This is the hood over a robot's outer arm: it hides the drives and is what the customer sees. We can pay for one production tool; 400 a year.

Datum: elbow axis and the deck's top. Distances run toward the tool.

- Arm: 113.6 mm wide at the deck's top, with a round nose about the tool shaft at 375 mm and a hollowed rear wall at 63 mm.
- Deck: M4 threads at 140 and 335 mm, 47.5 mm to each side.
- Motors, 60 mm square: at 103 and 250 mm, 123 mm high. The elbow motor's plugs reach 58.5 mm.
- Panel: 169 mm high, on its own pillars at 126 and 205 mm, where its ears reach 43.5 and 46.5 mm to each side. Its fittings, from 76 to 186 mm and within 29 mm of the middle, must stay reachable. From one of them a 24 mm cable conduit rises and runs to the robot's base; it stays connected.
- Tool shaft: a 38 mm collar on it sinks to 32 mm.
- Rear wall: a lamp with a 16 mm thread, 148 mm up, 25 mm off centre.

It lifts straight up for service and carries no load.

Curved roof, hollow boss and screw wells in one light piece justify the tool, so the hood is moulded in ABS with a 3 mm wall. It parts under the skirt and draws straight up. The walls have 1.2° of draft for that.

The roof is 174 mm above the deck, over the panel, and slopes down at 27° over the front motor. A boss round the tool shaft is open at the top, 40.6 mm across, so the collar can sink into it. A window of about 124 x 62 mm leaves the panel's fittings free, and the hood lifts over them and slides up along the conduit.

Four grooves in the outside lead a long hex key down to the screws. There, feet stand on the deck, so the screws don't bend the wall. The skirt hangs 2 mm below the deck's top and hides the joint. The rear wall is hollowed toward the elbow motor. The lamp's 16.5 mm hole would need a slide in the tool, so it is drilled in a jig.

CAD program (CadQuery, mm):

```python
"""Cover. Origin on the elbow axis, 66 mm below the deck's top; the tool is toward -x."""

import math
import cadquery as cq

OUTER_LINK = 375
POCKET_DRAFT = 1.5
CLEAR = {3: 3.4, 4: 4.5, 5: 5.5, 6: 6.6, 8: 9}
TRAY_H = 66
TRAY_HALF = 58
REAR_X, REAR_FLAT, REAR_ANGLE, REAR_CORNER, REAR_BLEND = -62, 10, 16, 17, 30  # the hollow rear wall
SKIRT_Z, SKIRT_TOP, SKIRT_OUT, COVER_H, COVER_WALL, COVER_DRAFT, COVER_EDGE = 64, 77, 2.7, 240, 3, 1.2, 12
COVER_INSET = 0.5  # of its wall, at the top of the skirt
COVER_INNER_EDGE = 7  # clear of the user panel's ears
COVER_CORNER = COVER_WALL / 2  # inside, where the flutes meet walls and roof
RIDGE_X, RIDGE_R, SLOPE, NOSE_X, NOSE_R = -222, 45, 27, -398, 110
BOSS = [(30, 120), (25.2, 190), (23.4, 194), (23, 208)]  # radius and height, round the shaft
BOSS_BLEND = 6
FLUTES, FLUTE_R, FLUTE_DRAFT = [(x, side * 47.5) for x in (-335, -140) for side in (-1, 1)], 5, 0.6
WINDOW_FRONT, WINDOW_REAR, WINDOW_HALF = -199, -75, 31
LAMP_Y = -25
LAMP_Z = 214
LAMP_BORE = 16.5


def tan(degrees):
    return math.tan(math.radians(degrees))


def on_circle(centre, radius, degrees):
    angle = math.radians(degrees)
    return centre[0] + radius * math.cos(angle), centre[1] + radius * math.sin(angle)


def arm_outline(inset, z):
    """Round nose, straight sides, and a rear wall that is hollowed round the elbow motor."""
    half, rear = TRAY_HALF - inset, REAR_X - inset
    flat = REAR_FLAT + inset * tan(REAR_ANGLE / 2)
    tip = rear + (half - flat) * tan(REAR_ANGLE)
    wire = (
        cq.Workplane("XY")
        .moveTo(-OUTER_LINK, -half)
        .lineTo(tip, -half)
        .lineTo(rear, -flat)
        .lineTo(rear, flat)
        .lineTo(tip, half)
        .lineTo(-OUTER_LINK, half)
        .threePointArc((-OUTER_LINK - half, 0), (-OUTER_LINK, -half))
        .wire()
        .val()
    )
    outline = (
        cq.Sketch()
        .face(wire)
        .vertices(">>X[1]")
        .fillet(REAR_BLEND + inset)
        .reset()
        .vertices(">X")
        .fillet(REAR_CORNER - inset)
        .reset()
    )
    return cq.Workplane("XY", origin=(0, 0, z)).placeSketch(outline)


def cover_roof(inset):
    """Side view: flat top, round ridge, the slope, and a nose that falls away."""
    ridge = (RIDGE_X + RIDGE_R * tan(SLOPE / 2), COVER_H - RIDGE_R)
    slope_end = (NOSE_X, COVER_H - (RIDGE_X - NOSE_X) * tan(SLOPE))
    nose = on_circle(slope_end, -NOSE_R, 90 + SLOPE)
    ridge_r, nose_r = RIDGE_R - inset, NOSE_R - inset
    fall = on_circle(nose, nose_r, 90 + SLOPE + 35)
    return (
        cq.Workplane("XZ")
        .moveTo(0, 0)
        .lineTo(0, COVER_H - inset)
        .lineTo(ridge[0], COVER_H - inset)
        .threePointArc(on_circle(ridge, ridge_r, 90 + SLOPE / 2), on_circle(ridge, ridge_r, 90 + SLOPE))
        .lineTo(*on_circle(nose, nose_r, 90 + SLOPE))
        .threePointArc(on_circle(nose, nose_r, 90 + SLOPE + 35 / 2), fall)
        .lineTo(fall[0], 0)
        .close()
        .extrude(2 * TRAY_HALF, both=True)
    )


def is_roof_edge(edge):
    """Round the roof, but not the straight lines across it."""
    box = edge.BoundingBox()
    return box.zmin > SKIRT_TOP + 20 and not (edge.geomType() == "LINE" and box.ylen > TRAY_HALF)


def cover_hood(inset, z, edge):
    hood = (
        arm_outline(COVER_INSET + inset + (z - SKIRT_TOP) * tan(COVER_DRAFT), z)
        .extrude(COVER_H + 1 - z, taper=COVER_DRAFT)
        .intersect(cover_roof(inset))
        .edges()
        .filter(is_roof_edge)
        .fillet(edge)
    )
    boss = (
        cq.Workplane("XZ", origin=(-OUTER_LINK, 0, 0))
        .polyline([(0, BOSS[0][1]), *[(r - 0.9 * inset, h) for r, h in BOSS], (0, BOSS[-1][1])])
        .close()
        .revolve(360, (0, 0), (0, 1))
    )
    r, foot = BOSS[0]
    round_boss = cq.selectors.BoxSelector(
        (-OUTER_LINK - r, -r, foot + 1), (-OUTER_LINK + r, r, BOSS[1][1] - 1), boundingbox=True
    )
    return hood.union(boss).edges(round_boss).fillet(BOSS_BLEND + inset)


def flutes(radius, z):
    top = radius + COVER_H * tan(FLUTE_DRAFT)
    tools = cq.Workplane("XY")
    for x, y in FLUTES:
        tools = tools.union(
            cq.Workplane("XY", origin=(x, y + math.copysign(10, y), z))
            .slot2D(20 + 2 * radius, 2 * radius, 90)
            .workplane(offset=COVER_H)
            .slot2D(20 + 2 * top, 2 * top, 90)
            .loft(ruled=True)
        )
    return tools


def is_flute_edge(edge):
    """Where a flute meets walls and roof, but not the lines where its flat sides turn round."""
    box, centre = edge.BoundingBox(), edge.Center()
    return (
        box.zmax > SKIRT_TOP
        and box.xlen < 24
        and any(abs(centre.x - x) < 12 and 0.01 < abs(centre.y - y) < 12 for x, y in FLUTES)
    )


def cover_skin():
    skirt = (
        arm_outline(-SKIRT_OUT, SKIRT_Z)
        .extrude(SKIRT_TOP - SKIRT_Z, taper=POCKET_DRAFT)
        .faces(">Z")
        .edges()
        .fillet(2.5)
    )
    return cover_hood(0, SKIRT_TOP, COVER_EDGE).cut(flutes(FLUTE_R, SKIRT_TOP)).union(skirt)


def cover_room():
    """All that the mould's core forms: the inside, the window and the screw holes."""
    ledge = SKIRT_TOP - COVER_WALL
    room = (
        cover_hood(COVER_WALL, ledge, COVER_INNER_EDGE)
        .cut(flutes(FLUTE_R + COVER_WALL, ledge))
        .edges()
        .filter(is_flute_edge)
        .fillet(COVER_CORNER)
        .union(arm_outline(COVER_WALL - SKIRT_OUT, SKIRT_Z).extrude(ledge - SKIRT_Z, taper=POCKET_DRAFT))
    )
    for x, y in FLUTES:  # feet that stand on the deck
        room = room.cut(cq.Workplane(obj=cq.Solid.makeCone(4.2, 4.4, ledge - TRAY_H, cq.Vector(x, y, TRAY_H))))
    screws = (
        cq.Workplane("XY", origin=(0, 0, TRAY_H - 1))
        .pushPoints(FLUTES)
        .circle(CLEAR[4] / 2)
        .extrude(SKIRT_TOP - TRAY_H + 1)
    )
    window = (
        cq.Workplane("XY", origin=((WINDOW_FRONT + WINDOW_REAR) / 2, 0, COVER_H - 2 * COVER_WALL))
        .placeSketch(
            cq.Sketch().rect(WINDOW_REAR - WINDOW_FRONT + 1, 2 * WINDOW_HALF + 1).vertices().fillet(5).reset()
        )
        .extrude(2 * COVER_WALL, taper=4)
    )
    return room.union(screws).union(window)


def lamp_place():
    """On a slanted part of the rear wall, looking out of it."""
    inset = COVER_INSET + (LAMP_Z - SKIRT_TOP) * tan(COVER_DRAFT)
    x = REAR_X - inset / math.cos(math.radians(REAR_ANGLE)) + (abs(LAMP_Y) - REAR_FLAT) * tan(REAR_ANGLE)
    return (
        cq.Location((x, LAMP_Y, LAMP_Z))
        * cq.Location((0, 0, 0), (0, 0, 1), -math.copysign(REAR_ANGLE, LAMP_Y))
        * cq.Location((0, 0, 0), (0, 1, 0), 90 - COVER_DRAFT)
    )


lamp = cq.Workplane(cq.Plane(lamp_place())).circle(LAMP_BORE / 2).extrude(2 * COVER_WALL, both=True)
cover = cover_skin().cut(cover_room()).cut(lamp)

result = cover
```
